This part carries an electron beam head inside a vacuum chamber, out from a clamp near the wall. Lengths run from the evaporation axis toward the clamp, heights from the head's seat.

- Clamp: sits on the same level, between 240.5 and 250 mm, with cheeks 35.4 mm apart. M4 threads at 245.25 mm, 11 either side; M6 thread at 231 mm, in a foot that ends at 224.5 mm.
- Head: 83 mm long, centred on the axis, 30 N. M5 threads 24 mm either side of the axis, 2 mm forward of the middle.
- The head may sag 0.1 mm at most.
- Its two magnet poles end just above the seat and must not be bridged magnetically.
- Two 3.2 mm water lines pass 33 and 49 mm behind the middle, their tops 8 mm below the seat. Their 26 x 12 mm strap needs an M4 thread between them.
- Other parts begin 22 mm forward of the middle.
- Ultra-high vacuum, 230 °C bake, 40 a year.

Stiffness rules here, not strength. A flat bar of 35 x 8 mm (I = 1,490 mm⁴) would sag 30 x 224.5³ / (3 x 193,000 x 1,490) = 0.39 mm. A keel underneath, 19 mm wide and 8 deep, raises I to 8,610 mm⁴ and cuts the sag to 0.07 mm. The beam's own 10 N adds 0.01 mm, which makes 0.08 mm, within the 0.1 mm allowed.

The keel begins just past the countersinks of the two M4 clamp screws, so these sit in the 8 mm flange. The M6 screw is sunk in the keel itself, which leaves 2.8 mm beside its 13.4 mm countersink. The two M5 screws pass through keel and flange.

An ear, 24 mm wide, reaches 55 mm to the rear and carries the water lines' strap on an M4 thread.

304L stainless steel is practically non-magnetic, so it does not short the poles, and it needs no coating. The outline is laser-cut from 16 mm plate; then the underside is milled away round the keel and drilled in the same set-up.

CAD program (OpenSCAD, mm):

```openscad
// Beam. The origin is on the evaporation axis, at the underside of the 8 mm flange, so the head's seat is at z = 8.
// x runs away from the clamp, which lies at negative x; y runs to the rear.

$fn = 96;

CLEAR = [[3, 3.4], [4, 4.5], [5, 5.5], [6, 6.6]];
SUNK = 2.24;  // a countersunk head, in thread diameters
SIDES = [-1, 1];
HEAD_X = 506.5;  // the evaporation axis; like CLAMP_X and FOOT_SCREW_X, it counts from a datum outside the chamber
CLAMP_X = 256.5;
CLAMP_T = 9.5;
BEAM_W = 35;
BEAM_T = 8;
BEAM_SCREW_YS = [-11, 11];
BEAM_TAIL = 1;
KEEL_W = 19;  // a rib under the beam keeps its sag under 0.1
KEEL_T = 8;
FOOT_SCREW_X = 275.5;
EAR_W = 24;
EAR_Y = 55;
EAR_R = 4;
COVER_L = 70;
POLE_T = 6.5;
HEAD_L = COVER_L + 2 * POLE_T;
BODY_SCREWS = [for (s = SIDES) [s * 24, -2]];
LINE_YS = [33, 49];
STRAP_Y = (LINE_YS[0] + LINE_YS[1]) / 2;
STRAP_SCREW_D = 4;  // tapped

x0 = CLAMP_X - BEAM_TAIL - HEAD_X;
x1 = HEAD_L / 2;
w = BEAM_W / 2;
e = EAR_W / 2;
keel_x0 = CLAMP_X + CLAMP_T + 0.5 - HEAD_X;
eps = 0.01;

function clear(m) = lookup(m, CLEAR);

// A through hole, upwards from its mouth
module hole(d, depth) {
    translate([0, 0, -eps])
        cylinder(d = d, h = depth + 2 * eps);
}

// A clearance hole for a countersunk screw of thread m, its head at the mouth
module countersunk_hole(m, depth) {
    d = clear(m);
    sink = SUNK * m;
    hole(d, depth);
    translate([0, 0, -eps])
        cylinder(r1 = sink / 2 + eps, r2 = d / 2, h = (sink - d) / 2 + eps);
}

module outline() {
    translate([x0, -w])
        square([x1 - x0, BEAM_W]);

    // the ear, rounded at its tip
    hull() {
        translate([-e, 0])
            square([EAR_W, w]);
        for (s = SIDES)
            translate([s * (e - EAR_R), EAR_Y - EAR_R])
                circle(r = EAR_R);
    }

    // fillets at the ear's root
    for (s = [0, 1])
        mirror([s, 0])
            difference() {
                translate([e - eps, w - eps])
                    square(EAR_R + eps);
                translate([e + EAR_R, w + EAR_R])
                    circle(r = EAR_R);
            }
}

difference() {
    union() {
        linear_extrude(BEAM_T)
            outline();
        // keel
        translate([keel_x0, -KEEL_W / 2, -KEEL_T])
            cube([x1 - keel_x0, KEEL_W, KEEL_T + eps]);
    }

    // saddle screws
    for (y = BEAM_SCREW_YS)
        translate([CLAMP_X + CLAMP_T / 2 - HEAD_X, y, 0])
            countersunk_hole(4, BEAM_T);

    // foot screw
    translate([FOOT_SCREW_X - HEAD_X, 0, -KEEL_T])
        countersunk_hole(6, KEEL_T + BEAM_T);

    // body screws
    for (p = BODY_SCREWS)
        translate([p[0], p[1], -KEEL_T])
            hole(clear(5), KEEL_T + BEAM_T);

    // strap screw
    translate([0, STRAP_Y, 0])
        hole(STRAP_SCREW_D, BEAM_T);
}
```
